- Upright at the left of a foam cutter's portal. It encloses a lift belt and carries the lift gearbox. 40 a year.
- Datum: lower end for heights, portal's front face for depths. Shaft axis: height 2265, depth 81.
- Front: closed by a plate 300 x 2379 x 8. Overall depth 200.
- Inner side: a beam end bolted by M12 at depth/height 30/2357, 170/2357 and 170/2213; a shaft bearing with four M14 on a 102 square, bolted through to that beam. The beam is shimmed into place, up to 1.5 off nominal. The shaft goes in from the outer side and on through this one, with couplings 104 across. A cable passage lies at height 50, depth 100.
- Outer side: gearbox with pilot 130 and four M10 on a 165 circle, centred by a bored pad behind the wall. Peak torque 900 N m.
- Rear: two service covers, 266 x 590, at heights 385 and 2055, each with six M4 (244 across, 250 pitch); an M50 cable gland at height 1715, 90 outboard of the middle.

The column needs access from four sides and a stiff wall only where the front plate sits. I therefore make it a channel, folded from 4 mm S235 with two bends and open to the front. It is 300 mm wide, and its sides are 192 mm deep, which leaves 8 mm for the plate. All openings are laser-cut in the flat blank; only the M4 threads follow in a jig.

At 900 N m each gearbox screw carries 900 / (4 x 0.0825) = 2.7 kN. Should the clamped joint slip, that is 2700 / (10 x 4) = 68 MPa of bearing pressure on the wall, which 4 mm takes. The hole there is 131 mm, so the pad alone centres the gearbox.

On the inner side, the holes for the beam and the bearing are 3 mm larger than their bolts. Beam and bearing can then shift together by 1.5 mm any way. A 110 mm hole passes the shaft.

The service openings are 220 x 560 mm, which leaves a rim for the covers' screws.

The model, in OpenSCAD:

```openscad
// Left column.

$fn = 96;
eps = 0.1;

LOOM_HOLE = 50.3;
CLEAR_M10 = 11;
HEIGHT = 2400;
PORTAL_X = 1700;
COLUMN_W = 300;
COLUMN_D = 200;
FRONT_T = 8;
COLUMN_T = 4;
CAP_T = 6;
COLUMN_X = PORTAL_X - COLUMN_W / 2;
MID_Y = COLUMN_D / 2;
FOOT_PLATE = [530, 610, 15];
SILL_Z = FOOT_PLATE[2];
SILL_H = 100;
COLUMN_H = HEIGHT - CAP_T - SILL_Z;
TOP_BOLTS = [[30, 2372], [170, 2372], [170, 2228]];  // y and z
TOP_FLOAT = 3;
HATCH_HOLE = [220, 560];
HATCH_R = 10;
HATCH_Z = [400, 2070];
HATCH_SCREWS = [for (u = row(244, 2), v = row(250, 3)) [u, v]];
SHAFT_Y = 81;
SHAFT_Z = 2280;
SHAFT_HOLE = 110;
MOTOR_EXIT = [-1640, 1730];
REDUCER_PILOT = 130;
REDUCER_BOLTS = 165;
UCF_E = 102;  // bolt spacing

half = COLUMN_W / 2;

function row(pitch, count, middle = 0) =
    [for (k = [0 : count - 1]) middle + pitch * (k - (count - 1) / 2)];

function grid(across, up, x = 0, y = 0) =
    [for (u = row(across, 2, x), v = row(up, 2, y)) [u, v]];

function ring(d, count = 4, start = 45, x = 0, y = 0) =
    [for (k = [0 : count - 1])
        let (a = start + 360 * k / count)
        [x + d / 2 * cos(a), y + d / 2 * sin(a)]];

// Sinks a hole from z = 0 down through the sheet.
module drill(d) {
    translate([0, 0, -COLUMN_T - eps])
        cylinder(d = d, h = COLUMN_T + 2 * eps);
}

// Holes in a side wall, at points of y and z; way is the sign of its x.
module wall(points, way, d) {
    for (p = points)
        translate([way * half, p[0], p[1] - SILL_Z])
            rotate([0, way * 90, 0])
                drill(d);
}

// Holes in the back, at points of x and z.
module back(points, d) {
    for (p = points)
        translate([p[0], COLUMN_D, p[1] - SILL_Z])
            rotate([-90, 0, 0])
                drill(d);
}

// The column's outline, moved in by inset, with its two back corners rounded.
module outline(inset, radius, front) {
    w = half - inset;
    hull() {
        translate([-w, front])
            square([2 * w, 1]);
        for (x = [-1, 1])
            translate([x * (w - radius), COLUMN_D - inset - radius])
                circle(radius);
    }
}

// The section of the bent strip, open at the front.
module folded() {
    difference() {
        outline(0, 2 * COLUMN_T, FRONT_T);
        outline(COLUMN_T, COLUMN_T, FRONT_T - eps);
    }
}

module hatch_hole() {
    rotate([90, 0, 0])
        linear_extrude(COLUMN_T + 2 * eps)
            offset(r = HATCH_R)
                square([HATCH_HOLE[0] - 2 * HATCH_R, HATCH_HOLE[1] - 2 * HATCH_R], center = true);
}

difference() {
    linear_extrude(COLUMN_H)
        folded();

    // hatches
    for (z = HATCH_Z)
        translate([0, COLUMN_D + eps, z - SILL_Z])
            hatch_hole();
    back([for (z = HATCH_Z, s = HATCH_SCREWS) [s[0], z + s[1]]], 4);

    // right wall: shaft, sill, bearing and top bolts
    wall([[SHAFT_Y, SHAFT_Z]], 1, SHAFT_HOLE);
    wall([[MID_Y, SILL_Z + SILL_H / 2]], 1, 60);
    wall(grid(UCF_E, UCF_E, SHAFT_Y, SHAFT_Z), 1, 14 + TOP_FLOAT);
    wall(TOP_BOLTS, 1, 12 + TOP_FLOAT);

    // left wall: lift reducer
    wall([[SHAFT_Y, SHAFT_Z]], -1, REDUCER_PILOT + 1);
    wall(ring(REDUCER_BOLTS, x = SHAFT_Y, y = SHAFT_Z), -1, CLEAR_M10);

    // motor loom
    back([[MOTOR_EXIT[0] + COLUMN_X, MOTOR_EXIT[1]]], LOOM_HOLE);
}
```
